- A cable bundle runs through the hollow post of a swivelling control pod. It has to be held at both ends of the post, so that turning the pod 45° either way doesn't pull on the plugs.
- One holder is fixed under the headstock's roof, the other on the pod's floor. Both are the same piece: 80 a year for 40 machines.
- Datum: the post's axis. The roof has a 40 mm hole there; in the pod a 48 mm collar surrounds the opening. The holder's middle stands 26 mm from the axis.
- The bundle is 14 mm thick and runs parallel to the axis. One cable tie holds it, 44 mm from the roof or pod floor.
- Load: a sideways tug of 100 N at the tie.
- Dry in the pod, slightly oily under the roof.

The bundle needs only something narrow to be tied against, so this is a small flat tongue, welded on by its square end.

- **Size:** 12 x 50 x 4 mm in S235. The tie sits 44 mm out, which leaves 6 mm of bar beyond it.
- **Strength:** the tug bends it with 100 N x 44 mm = 4.4 N m, or 4,400 / (12 x 4² / 6) = 138 MPa. At 3 mm that would be 244 MPa, and the tongue would bend.
- **Clearance:** being 4 mm thick, it starts 24 mm from the axis. That is 4 mm outside the roof's hole. In the pod it leaves no gap: the collar's radius is 24 mm too, so the tongue touches it. Both are fixed to the pod's floor, so nothing rubs.
- **Free end:** its corners are rounded to 3 mm, so that no sharp corner stands beside the cables.
- **Process:** laser-cut, with no holes or bends. Each piece is coated together with what it is welded to.

CAD program (FreeCAD, mm):

```python
"""Tie bar.

The origin is the middle of the welded end, 26 mm from the post's axis.
Y runs along the bar, away from the roof or pod floor; Z points to the post's axis.
"""

import FreeCAD as App
import Part
from FreeCAD import Vector

BRIDGE_T = 4
TIE_BAR_W = 12
TIE_BAR_L = 50


def make_tie_bar():
    # At both ends of the post
    bar = Part.makeBox(TIE_BAR_W, TIE_BAR_L, BRIDGE_T,
                       Vector(-TIE_BAR_W / 2, 0, -BRIDGE_T / 2))
    corners = [e for e in bar.Edges
               if e.CenterOfMass.y > TIE_BAR_L - 0.01
               and abs(e.CenterOfMass.x) > TIE_BAR_W / 2 - 0.01]
    return bar.makeFillet(3, corners)


result = make_tie_bar()
Part.show(result)
```
